- Lid over a small voltage converter on a drone's rear deck.
- Datum: body centre line, y to the tail, z = 0 on the deck; mm.
- The board lies 4.2 up, is 1.6 thick and fits within x ±18.7, y 63.3 to 103.2; its waist, x ±15.7, runs from y 74.4 to 89.6.
- Deck and board share holes for 2.2 screws at (±16.3, 65.7) and (±16.3, 100.5), with access from below.
- Two XT30 sockets stand on the board at x ±7.2, 5.2 high, facing forward. Plugs are 10.2 wide. A separate base closes the gaps round them, and carries the board on a pillar round each screw.
- The deck is free from y = 52 to 108.
- The converter gives off about 1.9 W. Outdoors, dry, up to 40 °C.
- 300 a year.

The lid keeps fingers and grass off live parts and clamps the board. It is sintered from PA12: 300 a year don't pay for a mould, and the material stands the warmth of a 1.9 W converter.

Its outline follows the board's, waist included, with 1.5 mm walls and a little play. It covers y = 61.5 to 105 and reaches 21.2 mm above the deck. The roof slopes down to both sides, and its rim is rounded.

Four square bosses, 5.4 mm wide, stand against the side walls and reach down to the board's top face, one over each hole; the sloping roof meets only their outer 1.9 mm. Screws from below draw lid, board and deck together, so none shows on top. The bosses have to land first: with 0.2 mm of error each in lid and base and 0.16 mm in the board's thickness, a lower edge that reached down to the deck could meet it before them and leave the board up to 0.56 mm loose. So the edge stops 0.6 mm above the deck all round; the base's floor, 1.2 mm thick, stands close behind this gap and covers it. In front an opening 25.2 mm wide, its top 11.6 mm above the deck, passes both sockets with their plugs; it is open below, so the lid drops over the wired board. The base's post between the sockets is 11.0 mm high, which leaves 0.6 mm over it too, so that with the same errors the lid can't land on that instead.

The roof has five shallow grooves and two dimples, all 0.4 mm deep.

The model, in FreeCAD:

```python
"""Power cover."""

import math
import FreeCAD as App
import Part
from FreeCAD import Vector

PLATE = 2.5  # body, motor and leg plates
ARM_T = 8
ARM_Z = 73  # middle plane of the arms
ARM_TOP = ARM_Z + ARM_T / 2
BAY_FLOOR = ARM_TOP + PLATE
BAY = 20  # room between clamp plate and top plate
BAY_ROOF = BAY_FLOOR + BAY
DECK_Z = BAY_ROOF + PLATE
DECK_TOP = DECK_Z + PLATE
TAPPING_PILOT = 1.8
WALL = 1.5  # printed covers
FIT = 0.15  # play of a printed piece
MOTOR_R = 200
PCB = 1.6
SEAM_W, SEAM_DEEP = 0.8, 0.4
POWER_OUTLINE = [(20.5, 61.5, 1.5), (20.5, 70, 1), (17.5, 75, 1), (17.5, 89, 1), (20.5, 94, 1), (20.5, 105, 2), (13, 105, 1), (10, 103.5, 1)]
POWER_H, POWER_BEVEL, POWER_BLEND, POWER_EDGE = 21.2, (8.5, 4.5), 6, 0.7
POWER_GROOVES, GROOVE_PITCH, GROOVE_Y, GROOVE_L = 5, 4.5, 85, 31
POWER_DIMPLE_AT, POWER_DIMPLE_D = (7, 66), 1.5
POWER_SCREWS, POWER_BOSS, POWER_PILOT = [(16.3, 65.7), (16.3, 100.5)], 5.4, 8.5
POWER_GAP = 0.6  # under the lower edge and over the base's post, so that the bosses land first
POWER_BOARD_Z = DECK_TOP + 4.2
XT30_X = 7.2
XT30_H = 5.2
XT30_PLUG_W = 10.2


def corner(a, b, c, radius):
    """Start, middle and end of the arc that rounds the corner at b."""
    u, v = (a - b).normalize(), (c - b).normalize()
    half = u.getAngle(v) / 2
    run = radius / math.tan(half)
    return b + u * run, b + (u + v).normalize() * (radius / math.sin(half) - radius), b + v * run


def outline(points, radius=0):
    """A face through corners (x, y) or (x, y, own radius)."""
    at = [Vector(p[0], p[1], 0) for p in points]
    radii = [p[2] if len(p) > 2 else radius for p in points]
    arcs = [corner(at[i - 1], at[i], at[(i + 1) % len(at)], r) if r else (at[i],) * 3 for i, r in enumerate(radii)]
    edges = []
    for arc, following, r in zip(arcs, arcs[1:] + arcs[:1], radii):
        if r:
            edges.append(Part.Arc(*arc).toShape())
        if (following[0] - arc[2]).Length > 1e-6:
            edges.append(Part.LineSegment(arc[2], following[0]).toShape())
    return Part.Face(Part.Wire(edges))


def whole(half):
    """A left half, completed by its mirror image."""
    return [*half, *((-p[0], *p[1:]) for p in reversed(half) if p[0])]


def pairs(*points):
    return [(side * x, y) for x, y in points for side in (1, -1)]


def slot(x, y, z, length, width):
    """A face with round ends, long in y, centred on (x, y, z)."""
    r, straight = width / 2, length / 2 - width / 2
    a, b = Vector(x + r, y - straight, z), Vector(x + r, y + straight, z)
    c, d = Vector(x - r, y + straight, z), Vector(x - r, y - straight, z)
    return Part.Face(Part.Wire([
        Part.LineSegment(a, b).toShape(),
        Part.Arc(b, Vector(x, y + length / 2, z), c).toShape(),
        Part.LineSegment(c, d).toShape(),
        Part.Arc(d, Vector(x, y - length / 2, z), a).toShape(),
    ]))


def power_body(wall):
    """The power module's shape, less a wall all round but underneath."""
    half, (run, drop), top = POWER_OUTLINE[0][0], POWER_BEVEL, POWER_H - wall
    if wall:
        plan = outline(whole([(x, y) for x, y, _ in POWER_OUTLINE])).makeOffset2D(-wall, join=2)
    else:
        plan = outline(whole(POWER_OUTLINE))
    section = outline(whole([(half + 1, 0), (half + 1, top - drop - drop / run), (half - run, top, POWER_BLEND - wall)]))
    section.rotate(Vector(0, 0, 0), Vector(1, 0, 0), 90)
    body = plan.extrude(Vector(0, 0, top)).common(section.extrude(Vector(0, MOTOR_R, 0)))
    body = body.removeSplitter().Solids[0]
    if not wall:
        rim = [e for e in body.Edges if e.BoundBox.ZMin > top / 2 and e.Length < GROOVE_L]
        body = body.makeFillet(POWER_EDGE, rim)  # the lid's rim
    return body


board_top = POWER_BOARD_Z + PCB - DECK_TOP
cover = power_body(0).cut(power_body(WALL))
cover = cover.cut(Part.makeBox(2 * MOTOR_R, 2 * MOTOR_R, POWER_GAP, Vector(-MOTOR_R, -MOTOR_R, 0)))  # keeps the lower edge off the deck

boss_h = POWER_H - POWER_BEVEL[1] - board_top + 0.3
bosses = [Part.makeBox(POWER_BOSS, POWER_BOSS, boss_h, Vector(x - POWER_BOSS / 2, y - POWER_BOSS / 2, board_top)) for x, y in pairs(*POWER_SCREWS)]
cover = cover.multiFuse(bosses).removeSplitter()
for x, y in pairs(*POWER_SCREWS):
    cover = cover.cut(Part.makeCylinder(TAPPING_PILOT / 2, POWER_PILOT, Vector(x, y, board_top)))

opening_w, opening_d = 2 * XT30_X + XT30_PLUG_W + 4 * FIT, 2 * WALL + 0.2
cover = cover.cut(Part.makeBox(opening_w, opening_d, board_top + XT30_H + POWER_GAP, Vector(-opening_w / 2, POWER_OUTLINE[0][1] - opening_d / 2, 0)))

for i in range(POWER_GROOVES):
    x = (i - (POWER_GROOVES - 1) / 2) * GROOVE_PITCH
    cover = cover.cut(slot(x, GROOVE_Y, POWER_H, GROOVE_L, SEAM_W).extrude(Vector(0, 0, -SEAM_DEEP)))
for x, y in pairs(POWER_DIMPLE_AT):
    cover = cover.cut(Part.makeCylinder(POWER_DIMPLE_D / 2, SEAM_DEEP, Vector(x, y, POWER_H - SEAM_DEEP)))

result = cover.removeSplitter()
Part.show(result)
```
